- Connects a pump line to a stub tube on a rotary vacuum platform.
- The line ends in a CF16 flange: 34 mm across, six plain holes for M4 on 27 mm, knife edge 18.3, gasket recess 21.4.
- The stub is 304L tube, 14 mm outside and 12 inside. The joint must be helium-tight and leave no trapped gap on the vacuum side.
- Datum: tube axis. At the tighter of its two places, a turning worm thread passes 17.8 mm above it. Behind the flange there are 18 mm to the platform's rim, and a bracket stands 5 mm from the standard outline, so no spanner can be held there.
- Vacuum inside, baked at 150 °C.
- 120 a year, two to each platform.

With no access behind the flange, nuts are ruled out. The six M4 holes are tapped right through, and the line's screws come from the front. They lie 0.8 mm outside the gasket recess, so they never reach the vacuum.

The outline stays at the standard 34 mm, 7.5 mm thick, and passes under the worm.

The piece is turned from 304L bar, the same steel as the tube, so that it welds well. A socket 4.5 mm deep takes the tube from behind. The tube's end then lies 3 mm below the front face, where a TIG torch reaches the seam from the bore. Welding there closes the joint on the vacuum side and traps nothing.

Two grooves, 1.5 mm wide, lead from the gasket to the rim between the bolts, for helium in a leak check.

CAD program (OpenSCAD, mm):

```openscad
// Port flange. CF16, tapped, since the worm leaves no room for nuts.

$fn = 96;

CF16_D = 34;
CF16_T = 7.5;
CF16_CIRCLE = 27;
CF16_BOLTS = 6;
CF16_BOLT = 4;
CF16_RECESS = 21.4;
CF16_KNIFE = 18.3;
CF16_GROOVE_ANGLE = 90;
KNIFE_TIP = 0.65;
KNIFE_FLOOR = 1.2;
KNIFE_FLANK = 20;
KNIFE_ROOT_R = 0.5;  // between flank and wall, left by a ball mill
LEAK_GROOVE_W = 1.5;
LEAK_GROOVE_DEEP = 1.3;
EDGE = 0.5;  // chamfer of edges and lead-ins
TUBE_D = 14;
TUBE_BORE = 12;
FLANGE_SOCKET = 4.5;
eps = 0.01;

// The section of a CF gasket recess in the face at z = face, which looks up.
module knife_edge(recess, knife, face) {
    slope = tan(KNIFE_FLANK);
    root_x = recess / 2 - KNIFE_ROOT_R;
    root_depth = KNIFE_TIP + slope * (root_x - knife / 2) - KNIFE_ROOT_R / cos(KNIFE_FLANK);
    root_steps = 12;
    depths = concat(
        [[0, -eps], [recess / 2, -eps]],
        [for (i = [0 : root_steps])
            let (a = i * (90 + KNIFE_FLANK) / root_steps)
            [root_x + KNIFE_ROOT_R * cos(a), root_depth + KNIFE_ROOT_R * sin(a)]],
        [[knife / 2, KNIFE_TIP],
         [knife / 2 - slope * (KNIFE_FLOOR - KNIFE_TIP), KNIFE_FLOOR],
         [0, KNIFE_FLOOR]]
    );
    polygon([for (p = depths) [p[0], face - p[1]]]);
}

module blank() {
    rotate_extrude()
        polygon([
            [0, 0], [CF16_D / 2 - EDGE, 0], [CF16_D / 2, EDGE],
            [CF16_D / 2, CF16_T - EDGE], [CF16_D / 2 - EDGE, CF16_T], [0, CF16_T]
        ]);
}

module flange() {
    difference() {
        blank();
        translate([0, 0, -eps])
            cylinder(d = TUBE_BORE, h = CF16_T + 2 * eps);
        translate([0, 0, -eps])
            cylinder(d = TUBE_D, h = FLANGE_SOCKET + eps);
        rotate_extrude()
            knife_edge(CF16_RECESS, CF16_KNIFE, CF16_T);
        for (i = [0 : CF16_BOLTS - 1])
            rotate([0, 0, i * 360 / CF16_BOLTS])
                translate([CF16_CIRCLE / 2, 0, -eps])
                    cylinder(d = CF16_BOLT, h = CF16_T + 2 * eps);
        // leak-check grooves
        for (a = [0, 180])
            rotate([0, 0, CF16_GROOVE_ANGLE + a])
                translate([CF16_RECESS / 2 - EDGE, -LEAK_GROOVE_W / 2, CF16_T - LEAK_GROOVE_DEEP])
                    cube([CF16_D / 2, LEAK_GROOVE_W, LEAK_GROOVE_DEEP + eps]);
    }
}

flange();
```
